A micro servo needs 500,000 of these see-through base covers a year, each to back the motor and circuit board and to hold the lead against a tug. Measured from the case centre and the base plane, z = 0, it meets the middle shell at z = 6.7 on a 22.5 x 12.2 mm outline, with 1.1 mm sockets at (-9.85, -4.7) and (9.85, 4.7); 1 x 20 mm screws with heads 1.9 mm wide and 0.83 mm high enter at the other two corners and may not stand below the base. The motor, 10 mm round with 8 mm flats, ends at x = -6.18, z = 2.1, with a 3.0 mm tail to z = 1.5 and solder tags at y = ±3.2 to z = 1.2; the board's underside is at z = 5.9, from x = -1.8 to 9.95 and 9.8 mm wide, with its two corners at the +x end cut off 2.65 mm along each edge; three 1.2 mm cores side by side leave at the +x end against the shell's tongue, whose inner face is at x = 10.05, 4.0 mm wide outside, 5.2 mm inside, and reaches down to z = 2.5.

The screw heads shape the underside. I step both ends up beyond a 16.8 mm foot: 0.9 mm at the motor, which hides a 0.83 mm head, and 1.8 mm at the lead, which also lets a 1.2 mm core turn out under the end.

The lead is held without an extra clip. A jaw 3.8 mm wide stands 0.95 mm from the tongue, so closing the cover squeezes each core by a fifth. Its ramp is rounded to lay the cores over without cutting them. The slot takes the tongue's dovetail with 0.05 mm of play, so the end wall carries a pull.

Four ribs end 0.05 mm under the board, and a pad ends 0.05 mm under the motor, so neither can work loose downward.

It is moulded in polycarbonate with 1 mm walls. Only the web between the motor's pocket and the screw hole beside it thins to 0.3 mm; the rest of that pillar carries the screw's clamp. Every feature draws along z, so the mould needs no slides. Two 1.0 mm pegs locate the cover.

CAD program (build123d, mm):

```python
"""Bottom cover."""

from collections import namedtuple
from build123d import *

LENGTH, WIDTH, CORNER, WALL = 22.5, 12.2, 0.5, 1.0
STOUT_WALL = 1.2  # the middle shell's sides, and so its tongue's thickness
DRAFT, EDGE, BLEND, LEAD_IN = 0.5, 0.2, 0.35, 0.15
SEAM = 6.7
DECK = 15.1  # top of the middle shell's 1 mm deck; the motor's front face lies under it
MOTOR_STEP, LEAD_STEP, FOOT_LENGTH = 0.9, 1.8, 16.8
OUTPUT_X = 5.15
SLOT_WIDTH, TONGUE_END = 4.1, 2.5
LEAD_GAP, DOVETAIL, JAW_WIDTH, JAW_THICK = 0.95, 0.6, 3.8, 1.3  # the lead's clamp
JAW_GRIP, JAW_TOP, JAW_RAMP, JAW_ROUND = 3.4, 4.7, 0.9, 1.0
SCREW_HOLE = 1.1
SCREW_INSET = 1.4
PILLAR_D = 3.1
BASE_PILLAR_D = 2.8
PEG_D, PEG_HEIGHT = 1.0, 1.2
PLAY = 0.05
END_FLOAT = 0.15
Teeth = namedtuple("Teeth", "count tip_d root_d")
Stage = namedtuple("Stage", "centres toward pressure_angle shift pinion wheel")
STAGE_1 = Stage(5.33, 0, 19, 0.45, Teeth(9, 2.22, 1.39), Teeth(47, 9.1, 8.32))  # gear stages; only their centres are used here, to place the motor
STAGE_4 = Stage(6.0, 0, 23, 0.25, Teeth(7, 3.83, 2.2), Teeth(22, 9.6, 8.03))
MOTOR_D = 10.0
MOTOR_FLATS = 8.0
CAN_LENGTH = 10.8
CAP_LENGTH = 1.2
TAIL_D = 3.0
TAIL_LENGTH = 0.6
BOARD_THICK = 0.8
RIB_XS, RIB_THICK, RIB_OUT = (2.3, 6.0), 0.8, 0.65
PIN_X = OUTPUT_X - STAGE_4.centres
MOTOR_X = PIN_X - STAGE_1.centres
CORNER_X, CORNER_Y = LENGTH / 2 - SCREW_INSET, WIDTH / 2 - SCREW_INSET
SCREWS = [(-CORNER_X, CORNER_Y), (CORNER_X, -CORNER_Y)]
PEGS = [(-CORNER_X, -CORNER_Y), (CORNER_X, CORNER_Y)]
UNDER_DECK = DECK - WALL
TONGUE_X = LENGTH / 2 - STOUT_WALL
SLOT_X = TONGUE_X - LEAD_GAP
CAP_Z = UNDER_DECK - CAN_LENGTH - CAP_LENGTH
UP = (Align.CENTER, Align.CENTER, Align.MIN)


def level(z):
    return Plane.XY.offset(z)


def tongue_section(play):
    """A dovetail, so that a tug on the lead is carried by the bottom cover's end wall."""
    inner, outer = TONGUE_X - play, LENGTH / 2
    half = SLOT_WIDTH / 2 - PLAY + play
    with BuildSketch() as s:
        Polygon((inner, -half - DOVETAIL), (outer, -half), (outer, half), (inner, half + DOVETAIL), align=None)
    return s.sketch


def motor_section(inset=0.0):
    with BuildSketch() as s:
        Circle(MOTOR_D / 2 - inset)
        Rectangle(MOTOR_FLATS - 2 * inset, 2 * MOTOR_D, mode=Mode.INTERSECT)
    return s.sketch


def case_room(wall=WALL, pillar=PILLAR_D):
    """The inside of a shell at its rim, between the four corner pillars."""
    with BuildSketch() as s:
        Rectangle(LENGTH - 2 * wall, WIDTH - 2 * wall)
        with Locations(*SCREWS, *PEGS):
            Circle(pillar / 2, mode=Mode.SUBTRACT)
    return s.sketch


def motor_pocket(play):
    """The mouth of the motor's pocket, which scoops the walls and pillars beside it."""
    with BuildSketch() as s:
        with Locations((MOTOR_X, 0)):
            add(motor_section(-play))
    return s.sketch


steps = ((-1, MOTOR_STEP), (1, LEAD_STEP))
with BuildPart() as p:
    with BuildSketch(level(SEAM)):
        RectangleRounded(LENGTH, WIDTH, CORNER)
    extrude(amount=-SEAM, taper=DRAFT)
    # A step at each end takes the screw's head
    for side, step in steps:
        with Locations((side * (FOOT_LENGTH + LENGTH) / 2, 0, 0)):
            Box(LENGTH, 2 * WIDTH, step, align=UP, mode=Mode.SUBTRACT)
    fillet(p.edges().group_by(Axis.Z)[0], EDGE)
    with BuildPart(mode=Mode.SUBTRACT) as room:
        with BuildSketch(level(SEAM)):
            add(case_room(pillar=BASE_PILLAR_D))
        extrude(amount=WALL - SEAM, taper=DRAFT)
        fillet(room.edges().group_by(Axis.Z)[0], BLEND)
        with BuildSketch(level(SEAM)):
            add(motor_pocket(2 * PLAY))
        extrude(amount=WALL - SEAM, taper=DRAFT)
        for side, step in steps:
            with Locations((side * ((FOOT_LENGTH + LENGTH) / 2 - WALL), 0, 0)):
                Box(LENGTH, 2 * WIDTH, step + WALL, align=UP, mode=Mode.SUBTRACT)
    # Ribs that back the board, and through its legs the potentiometer; a pad that backs the motor's end cap, and room for its tail
    with BuildSketch(level(WALL)):
        with Locations(*[(x, side * (WIDTH / 2 - WALL - RIB_OUT / 2 + EDGE), 0) for x in RIB_XS for side in (-1, 1)]):
            Rectangle(RIB_THICK, RIB_OUT + 2 * EDGE)
    extrude(amount=SEAM - BOARD_THICK - PLAY - WALL, taper=DRAFT)
    with Locations((-FOOT_LENGTH / 2 - WALL / 2, 0, MOTOR_STEP + WALL)):
        Box(WALL, TAIL_D, CAP_Z - PLAY - MOTOR_STEP - WALL, align=UP)
    with Locations((MOTOR_X, 0, CAP_Z - TAIL_LENGTH - PLAY)):
        Cylinder(TAIL_D / 2 + END_FLOAT, TAIL_LENGTH + PLAY, align=UP, mode=Mode.SUBTRACT)
    # Jaw: as the cover closes, its ramp lays the lead against the tongue and its land squeezes it a fifth
    with BuildSketch(Plane.XZ) as jaw:
        back = SLOT_X - JAW_THICK
        Polygon((back, LEAD_STEP + WALL / 2), (SLOT_X, LEAD_STEP + WALL / 2), (SLOT_X, JAW_GRIP), (SLOT_X - JAW_RAMP, JAW_TOP), (back, JAW_TOP), align=None)
        fillet(jaw.vertices().group_by(Axis.Y)[1], JAW_ROUND)
        fillet(jaw.vertices().group_by(Axis.Y)[-1], EDGE)
    extrude(amount=JAW_WIDTH / 2, both=True)
    # Slot for the lead and the tongue
    with BuildSketch(level(SEAM)):
        with Locations((SLOT_X, 0)):
            Rectangle(LENGTH / 2, SLOT_WIDTH, align=(Align.MIN, Align.CENTER))
    extrude(amount=-SEAM, taper=DRAFT, mode=Mode.SUBTRACT)
    with BuildSketch(level(SEAM)):
        add(tongue_section(PLAY))
    extrude(amount=TONGUE_END - END_FLOAT - SEAM, taper=DRAFT, mode=Mode.SUBTRACT)
    with Locations(*[(x, y, SEAM) for x, y in PEGS]):
        Cylinder(PEG_D / 2, PEG_HEIGHT, align=UP)
    chamfer(p.edges().group_by(Axis.Z)[-1], LEAD_IN)
    with Locations(*SCREWS):
        Cylinder(SCREW_HOLE / 2, SEAM, align=UP, mode=Mode.SUBTRACT)

result = p.part
```
